Under a finished battery tower an installer must still reach the front levelling feet with a spanner (24 mm flats at x ±252, y −162, z 11 to 19), so the front of the plinth needs a closure that comes off; the datum is the plinth's centre at floor level. Fixed cheeks have their outer faces at x ±293.5, end at y −188 and carry M4 threads at y −170, z 15 and 83, while the deck's top, at z 100, ends at y −193.2 and its sides, with outer faces at x ±295, end at y −156. The first unit above rests on the deck alone, starts at z 100.25 over this closure and has its front at y −195 with 6 mm vertical corners; we need 2,000 closures a year for dry plant rooms. The tower holds 563 V, so a closure of metal must be earthed through its screws; the cheeks' threads are left bare for this.

This closure carries no weight and only has to come off, so I make it from 1.5 mm steel DC01, laser cut, bent at two corners and powder coated. At 2,000 a year it needs no die of its own.

It is one U. Its front lies at y −195, flush with the unit above, and its legs reach back 38.7 mm, lie flat on the cheeks and stop 0.3 mm short of the deck's sides. The bends have an outer radius of 6 mm, as the corners above have, and end 1 mm in front of the cheeks, so the legs seat flat.

Each leg has two 4.5 mm holes for M4 screws. Round each hole the outside is masked before coating, 10 mm across, so that bare steel under the head earths the closure to the cheek. The head is 7.6 mm across and can sit 0.25 mm off centre, so it needs 8.1 mm; the rest is for the mask's own placing, as a head that rests on the coat's edge may not touch steel. With four screws out, the whole front pulls forward and uncovers both feet. The upper edge at z 100 leaves 0.25 mm below the unit above, so no load reaches it; the lower edge stands 2 mm above the floor.

The part in OpenSCAD (millimetres):

```openscad
// Plinth skirt. The front comes off, so that a spanner reaches the feet under a finished tower.

$fn = 96;

WIDTH = 590;
DEPTH = 390;
PLINTH_H = 100;
X_OUT = WIDTH / 2;
Y_OUT = DEPTH / 2;
CORNER_R = 6;
CLEAR_M4 = 4.5;  // ISO 273 clearance hole
T = 1.5;
SEAM = 0.3;
SIDE_FOLD = 156;
JOINT_Y = 170;
SKIRT_Z = 2;
SKIRT_SCREW_ZS = [15, 83];

eps = 0.01;
seam = -SIDE_FOLD - SEAM;

module rounded_rect(width, depth, r) {
    offset(r = r)
        square([width - 2 * r, depth - 2 * r], center = true);
}

// The section of the sheet: the front and its two folded returns, which end at the seam.
module section() {
    intersection() {
        difference() {
            rounded_rect(WIDTH, DEPTH, CORNER_R);
            rounded_rect(WIDTH - 2 * T, DEPTH - 2 * T, CORNER_R - T);
        }
        translate([-X_OUT - eps, -Y_OUT - eps])
            square([WIDTH + 2 * eps, Y_OUT + seam + eps]);
    }
}

module skirt() {
    difference() {
        translate([0, 0, SKIRT_Z])
            linear_extrude(height = PLINTH_H - SKIRT_Z)
                section();
        for (z = SKIRT_SCREW_ZS)
            translate([0, -JOINT_Y, z])
                rotate([0, 90, 0])
                    cylinder(d = CLEAR_M4, h = WIDTH + 2 * eps, center = true);
    }
}

skirt();
```
